When a vertical slide nears the top of its travel, a slotted optical sensor on the fixed body has to be interrupted. Measured from an M3 thread in the slide's top face, the sensor's slot is centred 20 mm back, is 6 mm wide front to back, and lies from 3 to 12 mm to the right; at the top of travel its light beam is 8 mm above that face, and the sensor's underside 5 mm above it. The slide can overrun by 2 mm, and the body's flank starts 10 mm back, reaching to 3 mm left of the thread. A plate on the slide's front stands 6 mm in front of the thread and rises 25 mm above the top face. Three hundred are needed a year, for clean indoor use.

The flag carries no load and has to be thin, opaque and unable to rust, so it is 1 mm stainless sheet, cut by laser and folded once.

A small foot takes the M3 screw; its front edge is 1 mm clear of the plate. From its right side a 5.5 mm wide arm runs back past the body's flank, 7.5 mm clear of it, and turns up into the slot. The upright part is centred 20 mm back, with 2.5 mm of air in front and behind, and 1.5 mm to the slot's floor on its left.

It is 12 mm high. The beam is 8 mm up at the top of travel, so it is broken 4 mm earlier, which leaves room to slow down and stop. The foot is only 1 mm thick: after a 2 mm overrun the sensor is still 2 mm above it. The single hole is 3.4 mm, so the flag can be shifted by 0.2 mm each way. It can also turn, which moves the upright part mostly sideways: about 4 degrees to the left brings it against the slot's floor, and about 6 degrees to the right brings the foot's front corner against the plate. Hold the foot square to within 3 degrees while the screw is tightened.

The model, in CadQuery:

```python
"""Z flag."""

import cadquery as cq

CLEARANCE = {3: 3.4, 4: 4.5, 5: 5.5, 6: 6.6, 8: 9}
SHEET, BEND = 1, 1  # the flag's own sheet and inside bend radius
GUIDE = {12: (12, 8, 25, 27, 45, 13, 3)}  # MGN12H
Z_SHELF = -49
Z_SENSOR = (-64, 247)
FLAG_SCREW = (50, -22)

reach = Z_SENSOR[0] - (Z_SHELF - GUIDE[12][5]) - FLAG_SCREW[1]
end = reach + 0.5
bend = SHEET + BEND

flag = (
    cq.Workplane("YZ", origin=(4.5, 0, 0))
    .moveTo(-5, 0)
    .lineTo(end - bend, 0)
    .tangentArcPoint((end, bend), relative=False)
    .lineTo(end, 12)
    .lineTo(end - SHEET, 12)
    .lineTo(end - SHEET, bend)
    .tangentArcPoint((end - bend, SHEET), relative=False)
    .lineTo(-5, SHEET)
    .close()
    .extrude(10 - 4.5)
)

p = (
    cq.Workplane("XY", origin=(-5, -5, 0))
    .box(9.5, 10, SHEET, centered=False)
    .union(flag)
    .cut(cq.Workplane("XY").circle(CLEARANCE[3] / 2).extrude(SHEET))
)

result = p
```
